- Holds one end of a fixed gear pin in a plastic servo case, and takes the end thrust of the gear on it.
- Quantity: three per servo, 90,000 a year.
- Pin: hardened, 2 mm, pushed in by hand, no play wanted.
- Seat: a moulded hole 3.5 mm across, give or take 0.04 mm, at least 1.25 mm deep, in a boss 5.3 mm across at its smallest.
- The gear's end face, 2.7 to 4.4 mm across, turns 0.3 mm from the seat's face at its closest.
- Radial load at stall: about 90 N.
- Greased; up to about 2,800 rpm at the gear.

Pressed straight into plastic over the same length, the 2 mm pin would load it with about 90 / (2 x 1.2) = 38 MPa. A bush 3.5 mm across lowers that to 90 / (3.5 x 1.2) = 21 MPa. It also gives the pin a reamed hole instead of a moulded one.

Brass C360 turns fast and runs well against a greased steel face. The spigot has a fine straight knurl, 3.6 mm over the crests, for a press into the 3.5 mm seat, and is 1.2 mm long so that it never bottoms. A plain spigot of 3.54 mm would have no press left in a seat at the upper limit, 3.54 mm, and could turn with the gear or drop out during assembly. The knurl still bites by 0.06 mm on the diameter there. In the smallest seat, 3.46 mm, it bites by 0.14 mm, and its grooves take part of the plastic that the crests push aside. It is rolled before the bore is reamed, so that it can't squeeze the finished bore.

A flange 4.4 mm across and 0.3 mm thick sets the depth and is the thrust face. It covers the largest gear end and stays within the boss. The bore is 2.0 mm to H7, reamed in the holding that turns the outside, so both share one axis.

CAD program (CadQuery, mm):

```python
"""Pin bush. z = 0 under the flange, which sets its depth and is the gears' thrust face"""

import cadquery as cq

PIN_D = 2
BUSH_D = 3.5
BUSH_L = 1.2
BUSH_PRESS = 0.1  # over the knurl's crests
KNURL_TEETH, KNURL_DEPTH = 36, 0.12
BUSH_FLANGE_D, BUSH_FLANGE_T = 4.4, 0.3
EDGE = 0.1

bush = (
    cq.Workplane("XY")
    .circle((BUSH_D + BUSH_PRESS) / 2)
    .extrude(-BUSH_L)
    .faces("<Z")
    .edges()
    .chamfer(EDGE)
)

# Straight knurl: 90 degree grooves along the spigot
grooves = (
    cq.Workplane("XY")
    .polarArray((BUSH_D + BUSH_PRESS) / 2, 0, 360, KNURL_TEETH)
    .polygon(4, 2 * KNURL_DEPTH)
    .extrude(-BUSH_L)
)
flange = cq.Workplane("XY").circle(BUSH_FLANGE_D / 2).extrude(BUSH_FLANGE_T)

bush = bush.cut(grooves).union(flange).faces(">Z").workplane(origin=(0, 0, 0)).hole(PIN_D)

result = bush
```
